Six push buttons on a robot's side each release one axis's brake, so a knee or a passing part must not press them, while a finger still must. They stand in a row at 25 mm pitch on a 3 mm steel cover, have collars 15 mm across and rise 5 mm from it. Taking the row's middle as datum, the cover has two holes for M4 screws at 79.5 mm each way along the row, and the screws come from behind. The guard has to take knocks in a dusty plant. One goes on each of 3,000 robots a year.

A frame that stands higher than the buttons is enough. I cut it from 8 mm plate, so its face lies 3 mm above them: a flat object rests on the frame, and a fingertip still gets in.

One slot, 20 mm wide and 145 mm long, takes the whole row and clears the collars by 2.5 mm. The rim is 8 mm wide along the sides. At the ends it is 14 mm wide, with the M4 threads in the middle of that metal. The screws enter from behind the cover, so nobody can take the guard off from outside.

Aluminium 6061-T6 holds these threads and doesn't rust where paint is knocked off. Laser cutting makes the whole outline in one step; then the two holes are drilled 3.3 mm and tapped, and tumbling takes the sharp edges off before painting.

The model, in build123d:

```python
"""Button guard.

It lies on the cover at z = 0, and Z points away from the cover. The row of buttons runs along Y, with its middle at (122, 473.5).
The direction and seat of GUARD_SCREWS are in the robot's axes, whose +Y is -Z here; only the screws' spots shape this part.
"""

import math
from collections import namedtuple
from build123d import *

Screws = namedtuple("Screws", "size length up spots seat")  # heads bear on the level `seat` and look along `up`
Bore = namedtuple("Bore", "up spots d top floor cored fit", defaults=(0, True))  # a fit has a lead-in and a finish cut
Holes = namedtuple("Holes", "up spots d top depth kind slant", defaults=("drill", Location()))  # drill, blind (drill), tap, fine (tap), ream or spot (face); slanted ones have a frame of their own
BackFace = namedtuple("BackFace", "up spot d level through fit", defaults=(False,))  # cut from behind, through a bore
Gap = namedtuple("Gap", "up spot d top floor through")  # the two inner faces of a fork, cut through its bore
Tick = namedtuple("Tick", "up start end level")  # an engraved zero mark


def polar(r, angle, at=(0, 0)):
    return at[0] + r * math.cos(math.radians(angle)), at[1] + r * math.sin(math.radians(angle))


def heading(a, b):
    return math.degrees(math.atan2(b[1] - a[1], b[0] - a[0]))


PITCH = {3: 0.5, 4: 0.7, 5: 0.8, 6: 1, 8: 1.25, 10: 1.5, 12: 1.75, 16: 2, 27: 2, 100: 2}  # M27 and M100 are fine threads
LEAD_IN = 0.6
SQUEEZE = 0.2  # share of an O-ring's cord, or of a gasket's thickness
GASKET = 2
GASKET_GAP = GASKET * (1 - SQUEEZE)
DRILL_POINT = 140
TICK_DEPTH = 1
PLUG_PITCH = 1.5
SHEET = 3
BOARD_SEAT = -230
BOARD_COVER = BOARD_SEAT - GASKET_GAP
BUTTONS = [(122, 411 + 25 * k) for k in range(6)]
ADD = Mode.ADD
CUT = Mode.SUBTRACT
PLANES = {"X": Plane.YZ, "Y": Plane.XZ, "Z": Plane.XY}
AXES = {"X": Vector(1, 0, 0), "Y": Vector(0, 1, 0), "Z": Vector(0, 0, 1)}
CENTRE = [(0, 0)]


def sign(up):
    return -1 if up[0] == "-" else 1


def point(axis, spot, level):
    return PLANES[axis[-1]].from_local_coords(spot) + AXES[axis[-1]] * level


def seat(up, spot=(0, 0), level=0, turn=0):
    """A place whose Z looks along `up`, and whose X lies `turn` degrees from the spot's first coordinate toward its second."""
    return Plane(point(up, spot, level), point(up, polar(1, turn), 0), AXES[up[-1]] * sign(up)).location


def outline(corners, grow=0):
    """A polygon whose corners may have a radius, grown all round by `grow`."""
    with BuildSketch() as sketch:
        spots = [corner[:2] for corner in corners]
        clockwise = sum(a[0] * b[1] - a[1] * b[0] for a, b in zip(spots, spots[1:] + spots[:1])) < 0
        Polygon(*(spots[::-1] if clockwise else spots), align=None)
        for u, v, radius in (corner for corner in corners if len(corner) > 2):
            fillet(sketch.vertices().sort_by_distance((u, v, 0))[0], radius)
        if grow:
            offset(amount=grow)
    return sketch.sketch


def hull(circles, grow=0):
    """The outline of a belt led anticlockwise round the circles; a negative radius bends it inward."""
    circles = [(u, v, r + grow) for u, v, r in circles]
    pairs = list(zip(circles, circles[1:] + circles[:1]))
    normals = [heading(a, b) - math.degrees(math.acos((a[2] - b[2]) / math.dist(a[:2], b[:2]))) for a, b in pairs]
    with BuildSketch() as sketch:
        with BuildLine():
            for (a, b), normal, following in zip(pairs, normals, normals[1:] + normals[:1]):
                wrap = (following - normal) % 360 - 360 * (b[2] < 0)
                Line(polar(a[2], normal, a), polar(b[2], normal, b))
                ThreePointArc(*(polar(b[2], normal + wrap * share, b) for share in (0, 0.5, 1)))
        make_face()
    return sketch.sketch


def circles(spots, d):
    with BuildSketch() as sketch:
        with Locations(*spots):
            Circle(d / 2)
    return sketch.sketch


def laid(axis, sketch, level):
    return Pos(AXES[axis[-1]] * level) * PLANES[axis[-1]].location * sketch


def prism(axis, sketch, start, end, mode=ADD):
    """Extrudes a sketch from one level to another."""
    return extrude(laid(axis, sketch, min(start, end)), abs(end - start), dir=AXES[axis[-1]], mode=mode)


def turned(axis, profile, spots=CENTRE, mode=ADD, slant=Location()):
    """Revolves a profile about the axis through each spot."""
    with BuildPart() as body:
        revolve(Plane.XZ * outline(profile), Axis.Z)
    add([slant * seat(axis[-1], spot) * body.part for spot in spots], mode=mode)


def dome(axis, circles, steps, mode=ADD, ruled=False):
    """Lofts a hull through steps (level, inset)."""
    loft([laid(axis, hull(circles, -inset), level) for level, inset in steps], ruled=ruled, mode=mode)


def thread_pitch(holes):
    return PLUG_PITCH if holes.kind == "fine" else PITCH[holes.d]


def pilot_drill(holes):
    """Diameter and full depth of the drill that opens these holes."""
    if holes.kind in ("tap", "fine"):
        return round(holes.d - thread_pitch(holes), 1), holes.depth + 2 * thread_pitch(holes)
    if holes.kind == "ream":
        return holes.d - 0.2, holes.depth + 1
    return holes.d, holes.depth


def machine(cuts):
    """Takes a list of cuts out of the piece."""
    for cut in cuts:
        down = -sign(cut.up)
        if isinstance(cut, Bore):
            r, lead = cut.d / 2, LEAD_IN * cut.fit
            mouth = [(r + lead, cut.top), (r, cut.top + down * lead)] if lead else [(r, cut.top)]
            turned(cut.up, [(0, cut.top), *mouth, (r, cut.floor), (0, cut.floor)], cut.spots, CUT)
        elif isinstance(cut, Holes):
            d, depth = pilot_drill(cut)
            tip = 0 if cut.kind == "spot" else d / 2 / math.tan(math.radians(DRILL_POINT / 2))
            wall = [(cut.d / 2, 0), (cut.d / 2, cut.depth)] + [(d / 2, cut.depth), (d / 2, depth)] * (d < cut.d)
            turned(cut.up, [(r, cut.top + down * deep) for r, deep in [(0, 0), *wall, (0, depth + tip)]], cut.spots, CUT, cut.slant)
        elif isinstance(cut, BackFace):
            prism(cut.up, circles([cut.spot], cut.d), cut.level, cut.level + down * 3, CUT)
            if cut.fit:
                r, inside = cut.through / 2, cut.level - down * LEAD_IN
                turned(cut.up, [(0, cut.level), (r + LEAD_IN, cut.level), (r, inside), (0, inside)], [cut.spot], CUT)
        elif isinstance(cut, Gap):
            prism(cut.up, circles([cut.spot], cut.d), cut.top, cut.floor, CUT)
        elif isinstance(cut, Tick):
            deep = 0.95 * TICK_DEPTH
            dome(cut.up, [(*cut.start, TICK_DEPTH), (*cut.end, TICK_DEPTH)], [(cut.level - down, -1), (cut.level + down * deep, deep)], CUT, ruled=True)


def machined(blank, cuts):
    with BuildPart() as piece:
        add(blank)
        machine(cuts)
    return piece.part


def plate(shape, *openings, thickness=SHEET):
    with BuildPart() as sheet:
        extrude(shape, thickness, dir=(0, 0, 1))
        for opening in openings:
            prism("Z", opening, 0, thickness, CUT)
    return sheet.part


GUARD = 8
GUARD_SCREWS = Screws(4, 10, "+Y", [(BUTTONS[0][0], BUTTONS[0][1] - 17), (BUTTONS[-1][0], BUTTONS[-1][1] + 17)], BOARD_COVER)
GUARD_HOLES = [Holes("+Z", GUARD_SCREWS.spots, 4, GUARD, GUARD + 2, "tap")]

slot = lambda r, past: hull([(BUTTONS[0][0], BUTTONS[0][1] - past, r), (BUTTONS[-1][0], BUTTONS[-1][1] + past, r)])

result = machined(plate(slot(18, 6), slot(10, 0), thickness=GUARD), GUARD_HOLES)
```
